Users take the mop roller out of our robot cleaner by its end cap, and a coloured mark should show them which end that is. The cap is white PC-ABS and has a round recess for the mark, 18.2 mm across and 0.4 deep. Round three quarters of it lies a felt pad, 1 mm thick, cut out to 20 mm across. The felt is there to rub along skirting boards, so the mark must stay below its surface. It should still be easy to see and feel. There is no load beyond a finger or a light scrape. It gets wet with dirty water and cleaner. We need 300,000 a year.

A printed mark would wear off, so this is a small disc of ABS, coloured right through. It bonds well to the cap and stands water and household cleaner.

It is 18 mm across, with 0.1 mm of play all round in the recess. The thickness comes from the felt: 1.2 mm less the recess of 0.4 leaves 0.8 standing out, 0.2 below the felt. The wall therefore meets felt first, yet a finger finds the disc. A 0.3 mm chamfer on the outer edge keeps it from catching. The back is flat, to give the whole area to the adhesive. It is a plain moulding without slides.

The model, in CadQuery:

```python
"""End cap disc."""

import cadquery as cq

badge = cq.Workplane("XY").circle(9).extrude(1.2)
badge = badge.faces(">Z").edges().chamfer(0.3)

result = badge
```
